This block joins a nozzle's bar to the cross tube of a spray head. It has to turn on the tube to set the nozzle's height, and let the bar slide to set its reach. Each movement is clamped by hand with an M5 star knob, stud 16 mm.

Datum is the tube's axis at the middle of its groove, 134 mm from one end of the tube and 112 mm from the other. The tube is 25 mm in diameter, with a groove round it, 5.4 mm wide and 23.4 mm in diameter at the bottom, for one knob. The bar is 12 mm in diameter and crosses the tube at a right angle, as close to it as you can manage; a flat along it, 1 mm deep, faces away from the tube for the other knob. Sliders on the tube come to 12 mm from the datum on either side, where they may touch the block.

Nozzle and hose weigh about 0.5 kg, up to 160 mm out. Paint and water everywhere. 200 a year.

Two crossed bores and two threads in a small block: I mill it from 6061, which stands up to water without a coating.

The sliders leave 24 mm along the tube, and I use all of it to guide the block. The bores are 25.1 and 12.1 mm, 0.1 mm over tube and bar, so both move freely by hand. Their axes are 20.5 mm apart, which leaves a wall of 1.9 mm between them.

The nozzle's weight asks for 5 N × 0.16 m = 0.8 N m about the tube. A knob turned with 1 N m presses with about 1 kN. At a friction of 0.15, stud and opposite wall together hold roughly 3.5 N m.

The block reaches 21 mm below the tube's axis and 34 mm above it, so the threads are about 8.5 and 7.5 mm long, enough for M5 in aluminium. The lower stud runs in the groove and keeps the block midway between the sliders; the upper one presses on the flat and keeps the bar from turning. Corners are rounded to 6 mm for wet hands.

The model, in build123d:

```python
"""Holder block."""

from build123d import *

TUBE_D = 25
HOLDER_W = 24
HOLDER_L = 32
HOLDER_TOP = 34
HOLDER_RISE = 20.5
HOLDER_D = 12
LEAD_IN = 0.5
LOW = (Align.CENTER, Align.CENTER, Align.MIN)
UP = (0, 0, 1)
DOWN = (0, 0, -1)
LEFT = (1, 0, 0)
REAR = (0, 1, 0)
FRONT = (0, -1, 0)
XP = LEFT
YP = REAR
YN = FRONT


def at(point, way=UP, x=None):
    return Location(Plane(origin=point, x_dir=x, z_dir=way))


def boss(points, way, d, length, mode=Mode.ADD):
    with Locations(*[at(p, way) for p in points]):
        Cylinder(d / 2, length, align=LOW, mode=mode)


def hole(points, way, d, depth):
    boss(points, way, d, depth, Mode.SUBTRACT)


def seat(points, way, d, depth):
    """A fitting bore with its lead-in."""
    hole(points, way, d, depth)
    with Locations(*[at(p, way) for p in points]):
        Cone(d / 2 + LEAD_IN, d / 2, LEAD_IN, align=LOW, mode=Mode.SUBTRACT)


def rounded(plane, corners, radius):
    """A sketch of a polygon with round corners."""
    with BuildSketch(plane) as outline:
        Polygon(*corners, align=None)
        fillet(outline.vertices(), radius)
    return outline.sketch


r = HOLDER_L / 2
with BuildPart() as block:
    extrude(rounded(Plane.XY, [(-r, -21), (r, -21), (r, HOLDER_TOP), (-r, HOLDER_TOP)], 6), HOLDER_W / 2, both=True)
    seat([(0, 0, HOLDER_W / 2)], DOWN, TUBE_D + 0.1, HOLDER_W)
    hole([(-r, HOLDER_RISE, 0)], XP, HOLDER_D + 0.1, HOLDER_L)
    hole([(0, HOLDER_RISE, 0)], YP, 5, HOLDER_TOP)
    hole([(0, 0, 0)], YN, 5, HOLDER_TOP)

result = block.part
```
